Behind a window in the front collar of a cleaning robot sits a pocket that holds three sensors and the finger latch of the lid. In mm from the centre line (x), mid-length (y, nose negative) and floor (z), the window is 151 × 60 with its centre at z 453.5, in a wall 3.5 thick. Two round units, 20 across, look forward at x ±48, z 469, and one of 20 × 13 at x -7, z 473. The latch lever is 5 thick and turns on a 4 mm pin at y -168, z 436; its arm comes forward at z 427.6 to 431.8 to a finger paddle inside the pocket, and a coil spring of 6.8 bore pushes it back from z 450 with 4 N. Someone may tug the latched lid with 50 N. A tank slides past at y -157. Visible and wiped daily; 4,000 a year.

One part holds sensors and latch, so their places depend on a single mould. PC-ABS is tough enough for the latch and takes a gloss from a polished tool, which wipes clean. The wall is 2.

A flange about 2 thick reaches 7.5 beyond the window all round and is bonded to the collar's inside, so no screw shows.

The sensors sit in an upper face that leans back as it goes down. Their holes have 0.2 of play.

The back wall stands at y -180. Behind it two ears, 1.2 thick at the root and 5.6 apart, hold the lever with 0.3 on each side. They end at y -162.5, which leaves 5.5 to the tank. Draft leaves them about 1 thick at the pin, where a tug of 50 N presses with 50 / (2 × 1 × 4) = 6 MPa, little for PC-ABS. A slide cores the 4.1 pin hole. The lever's arm passes through a slot 5.6 wide, and a 5.4 peg, cored 3 wide down to the wall, centres the spring.

The gloss of the back wall sets how thick the ears and the peg may be: behind a wall of 2 a rib should be no thicker than 0.6 × 2 = 1.2. Ears of 3.2 would press less on the pin, with 2 MPa, but they are 2 over that limit and would leave sink marks, as would a solid peg. The core leaves the peg a ring of (5.4 - 3) / 2 = 1.2.

CAD program (CadQuery, mm):

```python
"""Recess. The gloss pocket in the collar: sensors in its sloping upper face, the latch's paddle above its floor."""

import math
import cadquery as cq

SIDES = (1, -1)  # left, right
COLLAR_WALL = 3.5
BOND = 0.1
WAIST = [(0, -226), (61, -222), (113, -210), (151, -189), (172, -147), (185, -80), (192, -28), (195, 44), (189, 112), (170, 160), (132, 200), (80, 228), (0, 243)]
NECK = [(0, -213), (58, -210), (108, -199), (141, -177), (157, -137), (169, -76), (175, -26), (180, 44), (178, 111), (162, 159), (127, 198), (77, 224), (0, 239)]
WAIST_PLANE = (449.5, 0.265)
NECK_PLANE = (509, 0.047)
RECESS_W, RECESS_Z, RECESS_BACK = 150, (424, 483), -180
RECESS_SLOPE = [(-207, 483), (-192, 456)]
EYE_X, EYE_Z, EYE_D, RANGER = 48, 469, 20, (-7, 473, 20, 13)
LATCH_AT = (0, -168, 436)
LATCH_HOLE = 4.1
PADDLE_Z = 434
LEVER_T = 5
LEVER_ARM = 4.2


def peg(at, d, length, draft):
    """A round peg from at along y; with draft it narrows on its way."""
    return cq.Solid.makeCone(d / 2, d / 2 - length * math.tan(math.radians(draft)), length, cq.Vector(*at), cq.Vector(0, 1, 0))


def pad(at, w, h, r, length, draft=0):
    """A rounded rectangle drawn from at along y; with draft it narrows on its way."""
    radius = max(r, length * math.tan(math.radians(draft)) + 0.4)
    profile = cq.Sketch().rect(h, w).vertices().fillet(radius)
    return cq.Workplane("ZX", origin=at).placeSketch(profile).extrude(length, taper=draft)


def height(plane, y):
    return plane[0] + plane[1] * y


def both(half):
    """The whole of an outline whose left half is given."""
    return [*half, *[(-x, y) for x, y in half[::-1] if x]]


def mix(a, b, t):
    return [(p[0] + (q[0] - p[0]) * k, p[1] + (q[1] - p[1]) * k) for p, q, k in zip(a, b, t)]


def inward(half, inset):
    """A plan moved in along its normals."""
    ring, moved = [cq.Vector(x, y, 0) for x, y in both(half)], []
    for k in range(len(half)):
        back, on = ring[k] - ring[k - 1], ring[k + 1] - ring[k]
        way = (back.normalized() * on.Length + on.normalized() * back.Length).normalized()
        moved.append((ring[k].x - way.y * inset if half[k][0] else 0, ring[k].y + way.x * inset))
    return moved


def form(rows):
    """A smooth body through rows of (plan, plane)."""
    rings = [both(half) for half, _ in rows]
    middle = rings[len(rings) // 2]
    knots = [0.0]
    for a, b in zip(middle, middle[1:] + middle[:1]):
        knots.append(knots[-1] + math.dist(a, b))
    way = cq.Vector(1, 0, 0)
    sections = []
    for ring, (_, plane) in zip(rings, rows):
        points = [cq.Vector(x, y, height(plane, y)) for x, y in ring + ring[:1]]
        edge = cq.Edge.makeSpline(points, tangents=[way, way], parameters=knots, scale=False)
        sections.append(cq.Wire.assembleEdges([edge]))
    return cq.Workplane(obj=cq.Solid.makeLoft(sections))


def between(a, b, t):
    return (a[0] + (b[0] - a[0]) * t, a[1] + (b[1] - a[1]) * t)


def collar_form(inset):
    """Straight flanks; the face sweeps in above its lower seam."""
    sweep = [-0.12, 0, 0.15, 0.52, 0.78, 0.88, 0.93, 0.95, 0.975, 1, 1.025]
    share = [1, 1, 0.9, 0.6, 0.2] + [0] * 8
    rows = []
    for k, swept in enumerate(sweep):
        t = (k - 1) / 8
        rows.append((inward(mix(WAIST, NECK, [t + (swept - t) * s for s in share]), inset), between(WAIST_PLANE, NECK_PLANE, t)))
    return form(rows)


def recess_pocket(grow):
    low, high = RECESS_Z
    (y0, z0), (y1, z1) = RECESS_SLOPE
    mouth = pad((0, -235, (low + high) / 2), RECESS_W + 1 + 2 * grow, high - low + 1 + 2 * grow, 7 + grow, 235 + RECESS_BACK + grow, 1)
    lean = (y1 - y0) / (z1 - z0)
    roof = [(y0 + 10 * lean + 1.15 * grow, z0 + 10), (y1 + 0.6 * grow, z1 + grow), (-170, z1 - 0.7 + grow), (-170, z0 + 10)]
    return mouth.cut(cq.Workplane("YZ").polyline(roof).close().extrude(100, both=True))


_, pivot_y, pivot_z = LATCH_AT
slot_top = PADDLE_Z - 2.2

flange = pad((0, -235, sum(RECESS_Z) / 2), RECESS_W + 16, RECESS_Z[1] - RECESS_Z[0] + 16, 12, 40, 1).cut(collar_form(COLLAR_WALL + 2.2))
recess = recess_pocket(2).union(flange).intersect(collar_form(COLLAR_WALL + BOND))

# ears for the latch, thin so that the gloss doesn't sink
for s in SIDES:
    recess = recess.union(pad((s * (LEVER_T / 2 + 0.9), RECESS_BACK + 1, pivot_z), 1.2, 13, 0.5, pivot_y + 5.5 - RECESS_BACK - 1, 0.6))

recess = recess.union(cq.Workplane(obj=peg((0, RECESS_BACK + 1, 450), 5.4, 3, 3)))  # spring peg
recess = recess.cut(cq.Workplane(obj=peg((0, RECESS_BACK + 2, 450), 3, 3, -1)))  # its core, down to the wall
recess = recess.cut(recess_pocket(0))

slot = cq.Workplane(origin=(0, RECESS_BACK + 1, slot_top - (LEVER_ARM + 1) / 2)).box(LEVER_T + 0.6, 4, LEVER_ARM + 1)
eyes = (
    cq.Workplane("XZ", origin=(0, -220, EYE_Z))
    .pushPoints([(s * EYE_X, 0) for s in SIDES])
    .circle((EYE_D + 0.2) / 2)
    .extrude(-32)
)
ranger = pad((RANGER[0], -220, RANGER[1]), RANGER[2] + 0.2, RANGER[3] + 0.2, 2, 30)
latch_hole = cq.Workplane("YZ", origin=(-10, pivot_y, pivot_z)).circle(LATCH_HOLE / 2).extrude(20)

result = recess.cut(slot).cut(eyes).cut(ranger).cut(latch_hole)
```
